- The fixed frame under a loose, washable serving tray, hung between a front and a rear column.
- Datum: centre of the underside; x runs between the columns.
- Ledges under both ends, 132 wide, reach in to x = ±178. They have M4 threads at (±187, ±55).
- The columns' liners stand at x = ±206. Width is free up to 550.
- The loose tray is about 399 x 489 with well-rounded corners, and rests at z = 12. Staff need to push it up from below.
- On the lowest level, screws at (±140, ±165) underneath must be reachable with a key. They hold a fixed cover, whose top lies 20 below the frame.
- A light strip 8 high and 295 long sits on each long side. Leads enter at the front end, at z = 7.
- Load: 100 N spread, plus 200 N down on the edge of a long side.
- 20,000 a year.

A shallow dish with ribs, pads and a rim, twenty thousand times a year: that is die-casting work, in A380. The floor is 2.5 mm and the wall 3 mm, with 3 degrees of draft so that it leaves the die.

The loose tray rests on a grid of ribs 9.5 mm high. The rim rises to 28 mm at the ends and in the middle of each side, and drops to 15 mm toward the corners. The lower part is what counts for strength: 60 mm from the middle, the lean and the dishes give about 17 N m on some 630 mm³, or 27 MPa. The ledges hold only the middle of each end, so the load also bends the frame across: 140 mm out toward the long side it gives about 22 N m on some 570 mm³, or 39 MPa. If only half of the section works, it is twice that, 78 MPa, which the alloy still bears with its yield strength of about 160 MPa.

Four 18 mm holes lie over the hidden screws. They do two jobs: a key passes through, and a finger pushes the tray out. On the lowest level they can't do the second: with only 20 mm under the frame, a finger can't point up and lift a tray that lies another 12 mm higher. So both rear corners have a notch through rim and floor, 40 mm wide and 19 mm deep. There a finger comes in from the side, gets 14 mm under the tray's edge and lifts it. The notches stay 8 mm clear of the light strips, and the leads are at the other end. A kerb round each, up to 8 mm above the underside, stops a spill from running through onto the tray below. The notches cost some strength, but not where it is short: 200 mm out toward the long side, where the ribs end and a notch takes the rim at one end, the lean gives about 10 N m on some 300 mm³, or 33 MPa, less than the 39 MPa further in. The holes for the leads are drilled afterwards, which spares slides in the die. Powder coating finishes it.

The model, in CadQuery:

```python
"""Tray frame."""

from math import atan2, cos, pi, radians, sin, sqrt, tan
import cadquery as cq

SIDES = (-1, 1)  # left, right; also front, rear
WALL = 3
TRAY_L, TRAY_W, TRAY_T, TRAY_TAB, TRAY_FLOOR, TRAY_SEAT, TRAY_DRAFT = 410, 500, 16, 28, 2.5, 12, 3
TRAY_CROWN, TRAY_CORNER = 620, 135  # radii of the bowed sides and of the corners
TRAY_TAB_R = 7
TRAY_PAD, TRAY_HOLES = 4, [(x, y) for x in (-187, 187) for y in (-55, 55)]
TRAY_WIRE_Z = 7
STRIP_LEAD_X = -120
FINGER_HOLE = 18
COVER_POSTS = [(x, y) for x in (-140, 140) for y in (-165, 165)]
NOTCH_D, NOTCH_KERB, NOTCHES = 40, 8, [(165, side * 205) for side in SIDES]  # in the rear corners; the kerb's top

# Centre of the corner arc, which touches the straight end and the bowed side
CORNER_X = TRAY_L / 2 - TRAY_CORNER
CORNER_RISE = sqrt((TRAY_CROWN - TRAY_CORNER) ** 2 - CORNER_X**2)
CORNER_Y = TRAY_W / 2 - TRAY_CROWN + CORNER_RISE

TOP_DOWN = cq.Plane(origin=(0, 0, TRAY_TAB), xDir=(1, 0, 0), normal=(0, 0, -1))


def cones(points, z, way, d, length, draft):
    """Round bosses or core pins that are d across at their start and widen by the draft."""
    end = d / 2 + length * tan(radians(draft))
    return cq.Compound.makeCompound(
        [cq.Solid.makeCone(d / 2, end, length, cq.Vector(x, y, z), cq.Vector(0, 0, way)) for x, y in points]
    )


def tray_form(inset, z0):
    """The tray frame's drafted outside from its top down to z0, set in by inset."""
    a, b, r = TRAY_L / 2 - inset, TRAY_W / 2 - inset, TRAY_CORNER - inset
    end = atan2(CORNER_RISE, CORNER_X)
    mx, my = CORNER_X + r * cos(end / 2), CORNER_Y + r * sin(end / 2)
    tx, ty = CORNER_X + r * cos(end), CORNER_Y + r * sin(end)
    return (
        cq.Workplane(TOP_DOWN)
        .moveTo(a, -CORNER_Y)
        .lineTo(a, CORNER_Y)
        .threePointArc((mx, my), (tx, ty))
        .threePointArc((0, b), (-tx, ty))
        .threePointArc((-mx, my), (-a, CORNER_Y))
        .lineTo(-a, -CORNER_Y)
        .threePointArc((-mx, -my), (-tx, -ty))
        .threePointArc((0, -b), (tx, -ty))
        .threePointArc((mx, -my), (a, -CORNER_Y))
        .close()
        .extrude(TRAY_TAB - z0, taper=TRAY_DRAFT)
    )


frame = tray_form(0, 0).faces("<Z").edges().fillet(2)
frame = frame.cut(tray_form(WALL, TRAY_FLOOR).faces("<Z").edges().fillet(1))

# the rim stands up at both ends and in the middle of each side
gaps = (
    cq.Workplane(TOP_DOWN)
    .rarray(290, 470, 2, 2)
    .rect(200, 200)
    .extrude(TRAY_TAB - TRAY_T + 1, taper=20)
)
frame = frame.cut(gaps)
frame = (
    frame.edges(">Z")
    .filter(lambda edge: edge.geomType() == "LINE" and edge.Length() < 2 * WALL)
    .fillet(TRAY_TAB_R)
)

for count, size in (((1, 4), (320, 2.6)), ((3, 1), (2.6, 400))):  # ribs
    ribs = (
        cq.Workplane("XY", origin=(0, 0, TRAY_FLOOR))
        .rarray(100, 100, *count)
        .rect(*size)
        .extrude(TRAY_SEAT - TRAY_FLOOR, taper=TRAY_DRAFT)
    )
    frame = frame.union(ribs)

frame = frame.union(cones(TRAY_HOLES, TRAY_PAD, -1, 11, TRAY_PAD - TRAY_FLOOR, 20))
frame = frame.cut(cones(TRAY_HOLES, 0, 1, 4.5, TRAY_PAD, 2))
# Soft plugs shut these holes: a finger pushes the tray out by them, and with them out a key reaches the screws underneath
frame = frame.cut(cones(COVER_POSTS, 0, 1, FINGER_HOLE, TRAY_FLOOR, TRAY_DRAFT))

# On the lowest level no finger fits under the holes; in these notches it lifts the tray by its edge, and their kerbs hold back a spill
inside, low = tray_form(WALL / 2, 0), TRAY_FLOOR / 2
kerbs = inside.intersect(cones(NOTCHES, low, 1, NOTCH_D + 2 * WALL, NOTCH_KERB - low, -TRAY_DRAFT))
frame = frame.union(kerbs)
frame = frame.cut(cones(NOTCHES, -1, 1, NOTCH_D, TRAY_T + 1, -TRAY_DRAFT))

frame = frame.cut(
    cq.Solid.makeCylinder(6 / 2, 18, cq.Vector(-TRAY_L / 2 - 2, 0, TRAY_WIRE_Z), cq.Vector(1, 0, 0))
)
# Where a light strip's lead passes the rim of its frame, square to the corner arc
for side in SIDES:
    outward = cq.Vector(STRIP_LEAD_X + CORNER_X, side * (235 - CORNER_Y), 0).normalized()
    start = cq.Vector(-CORNER_X, side * CORNER_Y, TRAY_WIRE_Z) + outward * (TRAY_CORNER - 1 + 3)
    frame = frame.cut(cq.Solid.makeCylinder(5 / 2, 18, start, outward * -1))

result = frame
```
